A drone's battery is strapped to the underside of a tray, which hangs on four standoffs. Datum: midway between the standoffs, x forward.

- Standoffs: M2.5 threads at (±35, ±15), resting on the tray's upper face. Screws come from below.
- Battery: 126 x 48 x 27 mm, 360 g, from x = -58 to 68. Its rear end may overhang, for the leads. A 2 mm foam pad and a 1 mm rubber liner, glued under the tray and open round the standoffs' screws, keep its cells below the 1.4 mm screw heads.
- A 20 mm wide, 1.5 mm thick strap passes round tray and battery at x = 8 and must not wander.
- A stop for the battery's nose hooks over the tray's front edge at x = 68. It is held by M2.5 screws at (54, ±8) and adds 2 mm in front.
- At the tray's height a sprung payload begins at x = 76 and needs 5 mm to swing.
- A 3 g landing pulls on the strap with about 11 N.
- 300 are needed each year.

The pull is small and the shape is flat, so this is a plate: 1.6 mm glass-epoxy, drilled and routed without a tool. With 11 N at the strap, between standoffs 70 mm apart, the moment is 11 x 43 x 27 / 70 = 180 N·mm. The section between the strap notches is 47 mm wide and gives 20 mm³, so the stress is 9 MPa.

The plate is 54 mm wide and runs from x = -46 to 68. The battery's last 12 mm stand free for its leads. In front, the edge and the 2 mm stop end at x = 70, which leaves 6 mm to the payload.

Notches 25 mm long and 3.5 mm deep bring the edges in to 47 mm at the strap. It can therefore lie close against the 48 mm battery, and the notch ends keep it from wandering. A 14 x 20 mm window behind the middle saves a little weight.

The part in CadQuery (millimetres):

```python
"""Battery tray."""

import cadquery as cq

PLATE_T = 1.6
SCREW_HOLE = 2.7
CRADLES_X = (-83, -13)
POST_Y = 15
CRADLE_MID, POST_X = sum(CRADLES_X) / 2, (CRADLES_X[1] - CRADLES_X[0]) / 2
POSTS = [(x, y) for x in (-POST_X, POST_X) for y in (-POST_Y, POST_Y)]
BATTERY = (126, 48, 27)
BATTERY_X = -43
BATTERY_NOSE = BATTERY_X + BATTERY[0] / 2
TRAY_REAR = -94
TRAY_W = 54
TRAY_WINDOW = (14, 20)
STOP_SCREWS = [(BATTERY_NOSE - 14, y) for y in (-8, 8)]
STRAP_X = -40
STRAP_W = 20

# notches for the strap
notches = (
    cq.Workplane("XY")
    .pushPoints([(STRAP_X - CRADLE_MID, side * TRAY_W / 2) for side in (1, -1)])
    .rect(STRAP_W + 5, TRAY_W - BATTERY[1] + 1)
    .extrude(PLATE_T)
)
window = (
    cq.Workplane("XY")
    .center(-POST_X / 2, 0)
    .rect(*TRAY_WINDOW)
    .extrude(PLATE_T)
    .edges("|Z")
    .fillet(3)
)
screw_holes = (
    cq.Workplane("XY")
    .pushPoints(POSTS + [(x - CRADLE_MID, y) for x, y in STOP_SCREWS])
    .circle(SCREW_HOLE / 2)
    .extrude(PLATE_T)
)

# the origin lies between its standoffs
tray = (
    cq.Workplane("XY")
    .center((TRAY_REAR + BATTERY_NOSE) / 2 - CRADLE_MID, 0)
    .rect(BATTERY_NOSE - TRAY_REAR, TRAY_W)
    .extrude(PLATE_T)
    .cut(notches)
    .edges("|Z")
    .fillet(1.5)
    .cut(window)
    .cut(screw_holes)
)

result = tray
```
